A picking robot's arm stands on this upright. It fills the 698 mm between a 12 mm steel floor plate below, which has a 20 mm hole under the tube's middle, and a 156 × 132 × 15 mm steel arm plate above. Two steel hangers, 30 mm high and 6 mm thick, lie across its rear, centred 26 and 276 mm below its top, and carry the switchgear box. A hard stop puts up to 150 N m of bending into it. The arm's own 37 N m peak must not move a tool 600 mm out by more than 0.2 mm. It lives in damp greenhouses and vans; we need 300 a year.

Stiffness decides this part. I take 80 × 80 × 3 mm square tube in S235, sawn to 698 mm, which welds directly to both plates and gives the hangers a flat face.

With the corners taken as square, its second moment is (80⁴ − 74⁴) / 12 = 914,000 mm⁴. Under 37 N m the top tilts 37,000 × 698 / (210,000 × 914,000) = 0.00013 rad, which moves the tool 0.08 mm up or down. A 40 × 40 × 3 mm tube has a ninth of that stiffness and would let it move 0.7 mm. When the arm swings about the upright, the same 37 N m twists the 80 mm tube instead. Its torsion constant is 3 × 77³ = 1,370,000 mm⁴, so the top turns 37,000 × 698 / (80,000 × 1,370,000) = 0.00024 rad and the tool moves 0.14 mm sideways, the larger of the two and still within 0.2 mm. The 150 N m stop gives only 150,000 / 22,900 = 7 MPa, so strength is no issue.

The tube needs no holes: the one in the floor plate vents and drains it. Square saw cuts at both ends set the height and keep the arm plate level. It is painted after welding, together with the plates, against the damp.

CAD program (build123d, mm):

```python
"""Column. Z points up; z = 0 is its lower end, on the floor plate."""

from build123d import *

MOUNT_HEIGHT = 750  # floor to the arm plate's top
ARM_PLATE = (156, 132, 15)
COLUMN = 80
COLUMN_WALL = 3
FLOOR_PLATE = (650, 12)
FOOT_PAD = 25
COLUMN_LENGTH = MOUNT_HEIGHT - ARM_PLATE[2] - FLOOR_PLATE[1] - FOOT_PAD
CUT = Mode.SUBTRACT


def slab(width, height, radius, z=0):
    with BuildSketch(Plane.XY.offset(z)) as plan:
        RectangleRounded(width, height, radius)
    return plan.sketch


with BuildPart() as column:
    extrude(slab(COLUMN, COLUMN, 2 * COLUMN_WALL), COLUMN_LENGTH)
    extrude(slab(COLUMN - 2 * COLUMN_WALL, COLUMN - 2 * COLUMN_WALL, COLUMN_WALL), COLUMN_LENGTH, mode=CUT)

result = column.part
```
